This push-piece keeps a drive tray's handle shut and frees it at a press. Technicians must spot it at once.

Datum: its vertical 3 mm pivot pin; x right, y back (mm).
- Turns 13° in a slot 7.5 high, from a rib behind it at x -7.2, y -0.4 to a wall's corner on its right at x 12.1, y -11. Fingers press it toward the back, 11 to the right of the pivot, with 10 N at most.
- Handle's tooth: swings about a pin at x -79.5, y -6.5, and reaches x -1.7 from the left, with its holding face about 11.8 ahead of the pivot. A pull on the handle must not open the catch. On closing, the tooth must push the catch aside by itself.
- The handle's rounded tip, 6.6 high, ends at x 0.3, y -15.9.
- Return spring: 4.4 across, 3.4 inside, at x 6.4, y -4.5; 7 N.
- Lockout blade, 4.3 × 1.2, ends at x -7, y -4.8. Lying flat it must let the button move; upright it must block it.
- V-0; 100,000 a year.

Everything hangs on one rocking piece, moulded in orange PC-ABS V0 so that it stands out.

The hook overlaps the tooth by 1.7. Their contact face is raked 12°, so its normal runs through the pivot and a pull on the handle has no arm with which to turn the button. The hook lets go after 1.7 / 11.8, or about 8°, well inside the 13° available. A ramp at 30° to the y axis, which the tooth meets at about 36° to its path, lets the closing handle push the hook aside.

The spring's 7 N acts 6.4 from the pivot, so a finger at 11 needs about 4 N to start. A 3 mm spigot keeps the spring in place.

A fork on the left has a slit 2.6 high. The flat blade, 1.2 thick, passes into it; the upright one, 4.3 high, does not. A round cup clears the handle's tip. The body is cored from below to a 1.6 roof.

The part in FreeCAD (millimetres):

```python
"""Release button, drawn where it lies in the tray: its pivot stands at x 32, y -9.5, and its underside lies at z 3.8. The lever is the tray's handle."""

import FreeCAD as App
import Part
from FreeCAD import Vector
from math import copysign, radians, sqrt, tan

DRAFT, DEEP_DRAFT, WALL = 1, 0.6, 1.6
LEVER_ZS = (3.8, 10.4)
MID_Z = sum(LEVER_ZS) / 2
PIVOT_HOLE = 3.2
TIP_X = 32.3
TIP_YS = (-28, -25.4)
NOTCH_X = 28.1
LATCH_Y = -21
LATCH_RAKE = 12


def latch_face(x, back=0):
    """Tooth and hook meet on a face whose normal runs through the button's pivot, so that a pull on the lever does not open it."""
    return x, LATCH_Y - (x - NOTCH_X) * tan(radians(LATCH_RAKE)) + back


LOCK_X = 25
LOCK_END_Y = -14.3
BUTTON_X = 32
BUTTON_Y = -9.5
BUTTON_HUB = 3.2
HOOK_XS, BUTTON_SIDE_X, SPRING_SEAT_Y, CUP_Y = (28.6, 30.9), 41.3, -14, TIP_YS[1] + 0.9
HOOK_TIP, HOOK_RAMP, RAMP_Y = latch_face(HOOK_XS[0], -0.8), 30, CUP_Y + 0.2  # the closing lever's tooth rides up this ramp, whose angle is taken from the y axis
FORK_X, FORK_YS, FORK_SLIT = 23.6, (LOCK_END_Y + 0.35, -9.9), (2.6, 2.4)
BUTTON = [(31.2, -28), (44.7, -31, 0.4), (BUTTON_SIDE_X, -25.3, 2), (BUTTON_SIDE_X, SPRING_SEAT_Y, 0.5), (BUTTON_X + BUTTON_HUB, SPRING_SEAT_Y, 0.6),
          (BUTTON_X + BUTTON_HUB, BUTTON_Y + BUTTON_HUB, 2.5), (BUTTON_X - BUTTON_HUB, BUTTON_Y + BUTTON_HUB, 2.5), (BUTTON_X - BUTTON_HUB, FORK_YS[1], 0.6),
          (FORK_X, FORK_YS[1], 0.3), (FORK_X, FORK_YS[0], 0.3), (HOOK_XS[1], FORK_YS[0], 0.8),
          latch_face(HOOK_XS[1]), latch_face(HOOK_XS[0]), HOOK_TIP, (HOOK_TIP[0] + (HOOK_TIP[1] - RAMP_Y) * tan(radians(HOOK_RAMP)), RAMP_Y), (31.2, RAMP_Y)]
BUTTON_CORE = [(34.3, -27, 0.5), (41.5, -28.6, 0.4), (39.7, -25.5, 1), (39.7, -15.6, 0.5), (32.6, -15.6, 0.5), (32.6, -21.6, 1), (34.3, -23.4, 1)]
COIL_X = 38.4
SPIGOT = (3, 2.5)


def outline(corners, z, inset=0):
    """The wire through the counterclockwise corners (u, v, radius), with every side moved inward by the inset."""
    points = [Vector(c[0], c[1], z) for c in corners]
    bends = []
    for i, (u, v, *radius) in enumerate(corners):
        way_in = (points[i] - points[i - 1]).normalize()
        way_out = (points[(i + 1) % len(points)] - points[i]).normalize()
        turn, spread = way_in.cross(way_out).z, 1 + way_in.dot(way_out)
        inward = way_out - way_in
        corner = points[i] + Vector(-way_in.y - way_out.y, way_in.x + way_out.x, 0) * (inset / spread)
        if radius:
            r = radius[0] - copysign(inset, turn)
            reach = r * abs(turn) / spread
            middle = corner + inward.normalize() * (r / sqrt(spread / 2) - r)
            bends.append((corner - way_in * reach, middle, corner + way_out * reach))
        else:
            bends.append((corner,))
    edges = []
    end = bends[-1][-1]
    for start, *arc in bends:
        edges.append(Part.LineSegment(end, start).toShape())
        end = start
        if arc:
            edges.append(Part.Arc(start, *arc).toShape())
            end = arc[-1]
    return Part.Wire(edges)


def prism(corners, z, height, taper=0):
    """The outline extruded upward from z; a taper narrows it on the way."""
    inset = height * tan(radians(taper))
    return Part.makeLoft([outline(corners, z), outline(corners, z + height, inset)], True, True)


def slit_section(x, growth=0):
    y0, y1 = FORK_YS[0] - 1 - growth, FORK_YS[0] + FORK_SLIT[1] + growth
    z0, z1 = MID_Z - FORK_SLIT[0] / 2 - growth, MID_Z + FORK_SLIT[0] / 2 + growth
    return Part.makePolygon([Vector(x, y0, z0), Vector(x, y1, z0), Vector(x, y1, z1), Vector(x, y0, z1), Vector(x, y0, z0)])


def button_hollows():
    """The cup that takes the lever's tip, and the slit that passes the lock's blade."""
    radius = (LEVER_ZS[1] - LEVER_ZS[0]) / 2
    slit = Part.makeLoft([slit_section(LOCK_X + 3), slit_section(LOCK_X - 7, 10 * tan(radians(DRAFT)))], True, True)
    cup = Part.makeCylinder(radius + 0.5, 7, Vector(TIP_X - radius - 0.1, CUP_Y, MID_Z), Vector(0, -1, 0))
    return cup.fuse(slit)


def button_core_pin():
    return Part.makeCylinder(1.6 / 2, 5, Vector(BUTTON_X + 0.2, BUTTON_Y - 3.7, LEVER_ZS[0]))


low, high = LEVER_ZS
button = prism(BUTTON, low, high - low, DEEP_DRAFT)
button = button.cut(prism(BUTTON_CORE, low, high - low - WALL, DRAFT))
button = button.cut(button_core_pin())
button = button.cut(button_hollows())
button = button.cut(Part.makeCylinder(PIVOT_HOLE / 2, high - low, Vector(BUTTON_X, BUTTON_Y, low)))
button = button.fuse(Part.makeCylinder(SPIGOT[0] / 2, SPIGOT[1] + 0.5, Vector(COIL_X, SPRING_SEAT_Y - 0.5, MID_Z), Vector(0, 1, 0)))

result = button
Part.show(result)
```
